This is the front pair of legs of a 57 g walking robot, 3,000 pairs a year. A servo rolls the pair about a fore-and-aft shaft, 10° each way, to put weight on one foot at a time.

Datum: the shaft's axis at the horn's outer face, which looks forward, 67 mm above the floor.
- The horn is a plate 1.5 mm thick with arms 17 mm out to each side. It takes the legs in 1 mm holes 6.5 mm to each side. A finished wire cannot be threaded, so the holes are moulded open to the arms' lower edge, as slots 1.1 mm wide; the wire is laid in from below and the slots are heat-staked shut on it. A short arm, 4.2 mm wide, reaches 8.5 mm down.
- Behind it are a 7 mm hub and, 4.2 mm behind the outer face, fixed parts.
- Rubber feet, 9 mm high and 7 mm across the sole, take a 1 mm end 6 mm deep. Their soles are centred 47 mm to each side and 43 mm ahead.

One foot may carry the whole 0.56 N. Pupils will bend the legs, and pliers must put them right.

One wire from toe to toe needs no joint between the legs, and a wire former bends it whole. From its hole to the foot the level distance is 59 mm, so the full weight gives 0.56 x 59 = 33 N mm. On 1 mm wire that is 340 MPa. Half-hard 304 yields at 700 MPa or more and still bends with pliers. Spring temper would resist them.

In the middle the wire folds into a V that lies behind the horn, on the short arm. It passes forward through both holes, arches and comes down on the front face. Bearing on both faces keeps it from tipping in its holes. The V passes outside the hub and stays clear of the fixed parts.

Each thigh then runs 43 mm outward and forward at 47° to a knee, and the shin drops at 11° from plumb straight into the foot. The bends at the holes have a 1.5 mm centre-line radius, one diameter inside. The knees have 3 mm.

CAD program (build123d, mm):

```python
"""Front legs. The origin is the shaft's axis at the horn's outer face; x points to the side, y up and z forward."""

from math import cos, radians, sin, tan
from build123d import *

SHAFT_Z = 67  # floor to the front shaft
HORN_T = 1.5
HORN_HOLE_FIRST = 4.5
HORN_HOLE_PITCH = 2
WIRE_D = 1
ROOT_R, FOLD_R, KNEE_R = 1.5, 2, 3  # radii on the centre line: one diameter inside at the least
ROOT_X = HORN_HOLE_FIRST + HORN_HOLE_PITCH  # second hole from the middle
FOLD_Y = -7.5  # tip of the V behind the horn, on the side where the robot's weight presses it against the horn
ANKLE = 0.5  # the ankle's height above the foot; it is bent only if lean and splay differ, and here they are equal
FRONT_CLINCH = (0.25, 1.8, 2.1, -0.05)
FRONT_LEG = (12, 47, 43, 11, 63, 11)
SOLE_D = 7
SOLE_R = 0.4
FOOT_H = 9
FOOT_BORE_DEPTH = 6


def leg_path(leg, clinch, ahead, down, height):
    """Corners of one wire from toe to toe, and their radii. The thigh is swept toward ahead; height is the horn's above the floor."""
    (hip, sweep, thigh, splay, toe_sweep, lean), (fold, behind, arch, touch), down = leg, clinch, Vector(down)
    out, toe_out = (Vector(cos(radians(a)), 0, 0) + Vector(ahead) * sin(radians(a)) for a in (sweep, toe_sweep))
    shin, stem = (down * cos(radians(a)) + toe_out * sin(radians(a)) for a in (splay, lean))
    knee = Vector(hip, 0, WIRE_D / 2) + out * thigh
    sole = (SOLE_D / 2 - SOLE_R) * sin(radians(lean)) + SOLE_R * (1 - cos(radians(lean)))  # the foot stands on its rim
    ankle = knee + shin * ((height - knee.dot(down) - sole - (FOOT_H + ANKLE) * stem.dot(down)) / shin.dot(down))
    toe = ankle + stem * (ANKLE + FOOT_BORE_DEPTH)
    bends = [(Vector(ROOT_X, 0, -HORN_T - behind), ROOT_R), (Vector(ROOT_X, 0, arch), ROOT_R), (Vector(hip, 0, touch), KNEE_R), (knee, KNEE_R)]
    if lean != splay:
        bends.append((ankle, FOLD_R))
    half, radii = [corner for corner, _ in bends] + [toe], [radius for _, radius in bends]
    return [Vector(-p.X, p.Y, p.Z) for p in half[::-1]] + [Vector(0, FOLD_Y, -HORN_T - fold)] + half, radii[::-1] + [FOLD_R] + radii


FRONT_PATH = leg_path(FRONT_LEG, FRONT_CLINCH, (0, 0, 1), (0, -1, 0), SHAFT_Z)


def bent_wire(corners, radii):
    with BuildPart() as wire:
        with BuildLine() as path:
            at = corners[0]
            for before, corner, after, radius in zip(corners, corners[1:], corners[2:], radii):
                into, onward = (corner - before).normalized(), (after - corner).normalized()
                lead = radius * tan(radians(into.get_angle(onward)) / 2)
                Line(at, corner - into * lead)
                at = corner + onward * lead
                TangentArc(corner - into * lead, at, tangent=into)
            Line(at, corners[-1])
        with BuildSketch(Plane(corners[0], z_dir=corners[1] - corners[0])):
            Circle(WIRE_D / 2)
        sweep(path=path.line)
    return wire.part


result = bent_wire(*FRONT_PATH)
```
